Needed: the front cover of a small quadcopter, round a camera pod that tilts. 200,000 a year.

Datum: midway between the rotors, on the floor; z up, nose toward -y; mm.

- Pod: 19.2 wide, pivot at y -49.5, z 35.4. It swings from level to 70° down and must stay free.
- The pod's 3 mm trunnions reach x ±11.7 in forks open at the top (z 36.6). The cover must keep them from lifting out, and clear the O-ring on each, which is 5 mm across and reaches x ±10.6.
- Frame pins, 1.2 across, at (±15.6, -39.2) and (±17.4, -16), rise from seats at z 26.4 to z 27.5. Pegs of the roof shell press down at z 27.7 over each.
- Roof shell: begins at y -13; underside at z 47.4 on the centreline, crown at z 48.4. The cover's rear edge must not lift. Beside the cover the shell's fairings run on forward over the rotor guards to y -47; at z 30 their edges lie at x ±15.9 at y -13, and at x ±13.5 at y -47.
- Keep outside radius 26.2 about (±41.5, -29.3) at the pins' level.
- A 0.9 W video module at (0, -28), z 25, needs an air outlet at the sides.
- A 1 m fall, 60 g in all.

Four pegs of the shell already press at the pins, so the cover needs no screws of its own. It stands on four feet, 3.7 mm across and 1.3 mm thick, with 1.5 mm holes over the pins. Their outer sides are trimmed to the 26.2 mm radius. At the rear a tongue reaches 1.4 mm under the shell, and a slit on each side lets it give.

A 19.8 mm notch leaves the pod at least 0.3 mm on each side. Inside each cheek a rib comes down to z 37.0, 0.1 mm above the trunnion, and closes the fork.

It is injection moulded in ABS with walls of about 1 mm. If they were solid, the brow would be up to 3.7 mm thick and the front of the cheeks about 2.5 mm, and both would sink and show dents outside. So the brow is hollow and open below. An inner wall of about 1 mm beside the notch keeps it stiff, and the ribs over the trunnions tie this wall to the outer one. The cheeks are about 1 mm thick too, and 1.5 mm at their front edges. The ribs are still 1.2 to 1.4 mm thick, more than the wall that they stand on, so a faint upright dent may show outside each; before the mould is made they should be thinned to about 0.6 mm. Warm air leaves by an arch in each flank, 3.8 mm high. The sides of the arches and of the slits ahead of them lean, so that the mould's halves can shut there without slides.

CAD program (CadQuery, mm):

```python
"""Nose cover."""

import math
import cadquery as cq

WALL = 1  # covers, in ABS
DRAFT = 1
SEAM = 0.1  # gap between neighbouring covers
ROTOR_X, ROTOR_Y = 41.5, 29.3
SEAM_Z = 28.9
ROOF = [(-62, 11.4, 46.9, 1.0, 16.2), (-50, 11.6, 47.6, 1.2, 16.2), (-38, 11.7, 47.9, 1.4, 16.2), (-26, 11.7, 47.6, 1.6, 16.2), (-13, 11.6, 46.6, 1.8, 16.2),
        (0, 11.5, 44.9, 1.7, 16.2), (12, 11.3, 43, 1.6, 16.1), (24, 11, 40.7, 1.6, 16), (36, 10.6, 38.1, 1.5, 15.9), (48, 10, 35.2, 1.4, 15.6), (60, 9.2, 32, 1.2, 15.2)]
SIDE_BULGE = 0.9
NOSE_SEAM_Y, NOSE_FOOT_Z = -13, 26.4
NOTCH_X, NOTCH_Y = 9.9, -39.6
CHEEK = [(11.3, -59.4), (12.8, -55), (15.7, NOSE_SEAM_Y)]  # in plan, at CHEEK_Z
CHEEK_Z, CHEEK_BROW, CHEEK_INNER_Z, CHEEK_RAKE = 34, 7.5, 42, 0.35  # the brow's inner walls end below at CHEEK_INNER_Z
CHEEK_BEVEL_Z, CHEEK_BEVEL_R = 45, 5  # where the flat of the cheek ends above, and its corner
CHEEK_SLIT = [(-48.3, 20), (-46.6, 20), (-47.3, 33.5), (-47.6, 33.5)]  # just ahead of the fairings' front ends, seen from the side; both edges lean for the mould
NOSE_ARCH = [(-36.4, 20), (-18.8, 20), (-19.4, 30.2), (-35.8, 30.2)]  # under the fairings; it lets the video module's warm air out to the guards
CHEEK_TOE = [(-58.8, 29.6), (-57.2, 26.2), (-54.5, 26.8), (-47.3, 25)]
TAB_X, TAB_L, SLIT, TONGUE_Z = 4.5, 2.8, 0.5, 45.65
EARS, EAR_D, EAR_T, EAR_PIN = [(15.6, -39.2), (17.4, -16)], 3.7, 1.3, 1.2  # the nose cover's feet
EAR_TRIM_R = 26.2
PIVOT_Y = -49.5
PIVOT_Z = 35.4
POD_X = 9.6
TRUNNION_D = 3
FORK_PLAY = 0.2
CORD = 1
SIDES = (1, -1)
LEAN = math.tan(math.radians(DRAFT))


def block(x0, x1, y0, y1, z0, z1):
    return cq.Workplane("XY", origin=(x0, y0, z0)).box(x1 - x0, y1 - y0, z1 - z0, centered=False)


def rib(x0, x1, y0, y1, root, tip, lean=LEAN * 0.7):
    """A drafted block, with these sizes at its tip."""
    more = abs(tip - root) * lean
    return (
        cq.Workplane("XY", origin=((x0 + x1) / 2, (y0 + y1) / 2, root))
        .rect(x1 - x0 + 2 * more, y1 - y0 + 2 * more)
        .workplane(offset=tip - root)
        .rect(x1 - x0, y1 - y0)
        .loft(ruled=True)
    )


def both_sides(shape):
    return shape.mirror("YZ", union=True)


ROTORS = [(ROTOR_X, -ROTOR_Y), (-ROTOR_X, -ROTOR_Y)]


def facet(a, b, z, lean):
    """The plane over the plan line a to b at height z, facing to its right, and leaning in by so many degrees as it rises."""
    out = cq.Vector(b[1] - a[1], a[0] - b[0], 0).normalized()
    return cq.Vector(a[0], a[1], z), out * math.cos(math.radians(lean)) + cq.Vector(0, 0, math.sin(math.radians(lean)))


def faceted(facets, inset, z0, z1):
    """The body inside these planes and their mirror images."""
    body = block(-80, 80, -80, 80, z0, z1)
    for point, normal in facets:
        outside = cq.Workplane(cq.Plane(point - normal * inset, normal=normal)).rect(400, 400).extrude(200)
        body = body.cut(outside).cut(outside.mirror("YZ"))
    return body


def fuselage(inset):
    """Roof and flanks from nose to tail, solid from below; with an inset, the room in it."""
    sections = []
    for y, x, z, crown, half in ROOF:
        x, z, half = x - 0.85 * inset, z - 0.85 * inset, half - inset
        foot = 20 - inset
        flank = [(half, SEAM_Z), ((half + x) / 2 + SIDE_BULGE * (z - SEAM_Z) / 18 + 0.05 - 0.2 * inset, (SEAM_Z + z) / 2), (x, z)]
        other = [(-a, b) for a, b in flank[::-1]]
        roof = [flank[-1], (0, z + crown - 0.18 * inset), other[0]]
        section = (
            cq.Workplane("XZ", origin=(0, y, 0))
            .spline(flank, parameters=[0, 1, 2])
            .spline(roof, parameters=[0, 1, 2])
            .spline(other, parameters=[0, 1, 2])
            .lineTo(-half - 0.15, foot)
            .lineTo(half + 0.15, foot)
            .close()
        )
        sections.append(section.val())
    return cq.Workplane(obj=cq.Solid.makeLoft(sections))


def cheek_facets():
    return [facet(a, b, CHEEK_Z, DRAFT) for a, b in zip(CHEEK, CHEEK[1:])]


def cheek_side():
    """The nose cover seen from the side."""
    front, top = CHEEK[0][1], ROOF[1][2] + 0.3
    return (
        cq.Workplane("YZ")
        .polyline([(front + CHEEK_BROW + 5, 55), (0, 55), (0, NOSE_FOOT_Z), (CHEEK_TOE[-1][0], NOSE_FOOT_Z), *CHEEK_TOE[:0:-1]])
        .threePointArc(CHEEK_TOE[0], (front, CHEEK_Z))
        .lineTo(front + CHEEK_RAKE, top - CHEEK_BROW)
        .tangentArcPoint((front + CHEEK_BROW - 1, top - 0.1), relative=False)
        .lineTo(front + CHEEK_BROW + 5, top + 1.1)
        .close()
        .extrude(20, both=True)
    )


def cheek_bevel(inset):
    """What the bevel round the brow takes from the left cheek."""
    (x0, y0), (x1, y1) = CHEEK[:2]
    outlines = []
    for share in (-0.4, 1.4):
        x, front = x0 + share * (x1 - x0) - inset, y0 + share * (y1 - y0) - 0.6
        top, radius = CHEEK_BEVEL_Z + (1 - share) * (y1 - y0), CHEEK_BEVEL_R + (1 - share) * (y1 - y0)
        middle = radius * (1 - math.sqrt(0.5))
        outline = (
            cq.Workplane("YZ", origin=(x, 0, 0))
            .moveTo(front, top - radius)
            .threePointArc((front + middle, top - middle), (front + radius, top))
            .lineTo(front + radius, 60)
            .lineTo(-70, 60)
            .lineTo(-70, top - radius)
            .close()
        )
        outlines.append(outline.val())
    return cq.Workplane(obj=cq.Solid.makeLoft(outlines, True))


def nose_body(inset):
    body = (
        fuselage(inset)
        .intersect(faceted(cheek_facets(), inset, 10, 60))
        .intersect(block(-30, 30, -70, NOSE_SEAM_Y + 4 + inset, 0, 60))
    )
    bevel = cheek_bevel(inset)
    return body.cut(bevel).cut(bevel.mirror("YZ"))


def flank_opening(outline):
    return cq.Workplane("YZ").polyline(outline).close().extrude(20, both=True)


def notch(half):
    depth = 30
    more = depth * math.tan(math.radians(0.6))
    top = cq.Sketch().rect(2 * half, 30).vertices().fillet(0.8)
    bottom = cq.Sketch().rect(2 * (half + more), 30 + 2 * more).vertices().fillet(0.8 + more)
    return (
        cq.Workplane("XY", origin=(0, NOTCH_Y - 15, 50))
        .placeSketch(top, bottom.moved(cq.Location(cq.Vector(0, 0, -depth))))
        .loft(ruled=True)
    )


rear = NOSE_SEAM_Y - 2 * SEAM
# Inner walls of the hollow brow, beside the notch, and the cheeks' front edges
brow_walls = rib(-NOTCH_X - WALL, NOTCH_X + WALL, -70, NOTCH_Y - 1.2, 55, CHEEK_INNER_Z)
front_edges = rib(-20, 20, -70, CHEEK[0][1] + 0.7, 55, 10)
keeper = rib(POD_X + CORD + 0.2, 20, PIVOT_Y - 0.6, PIVOT_Y + 0.6, 55, PIVOT_Z + (TRUNNION_D + FORK_PLAY) / 2)  # closes the fork over the pod's trunnion
room = nose_body(WALL).cut(brow_walls).cut(front_edges).cut(both_sides(keeper))

nose = (
    nose_body(0)
    .cut(room)
    .intersect(cheek_side())
    .cut(block(-30, 30, rear, 0, 0, 60))
    .cut(notch(NOTCH_X))
    .cut(flank_opening(CHEEK_SLIT))
    .cut(flank_opening(NOSE_ARCH))
)

# The tongue between the two slits goes under the shell
nose = (
    nose.union(block(-3, 3, rear - 1.3, rear, TONGUE_Z, TONGUE_Z + 2.2))
    .union(block(-3, 3, rear, rear + 1.6, TONGUE_Z, TONGUE_Z + 1.3))
    .cut(both_sides(block(TAB_X - SLIT / 2, TAB_X + SLIT / 2, rear - TAB_L, 0, 44, 52)))
)

# Four feet, each on a pin of the frame
pins = [(s * x, y) for x, y in EARS for s in SIDES]
roots = [(s * (x - 1.2), y) for x, y in EARS for s in SIDES]
feet = (
    cq.Workplane("XY", origin=(0, 0, NOSE_FOOT_Z))
    .pushPoints(pins)
    .circle(EAR_D / 2)
    .extrude(EAR_T)
    .pushPoints(roots)
    .rect(1.6, EAR_D - 0.3)
    .extrude(EAR_T)
    .pushPoints(pins)
    .circle(EAR_PIN / 2 + 0.15)
    .cutBlind(EAR_T)
    .pushPoints(ROTORS)
    .circle(EAR_TRIM_R)
    .cutBlind(EAR_T)
)

result = nose.union(feet)
```
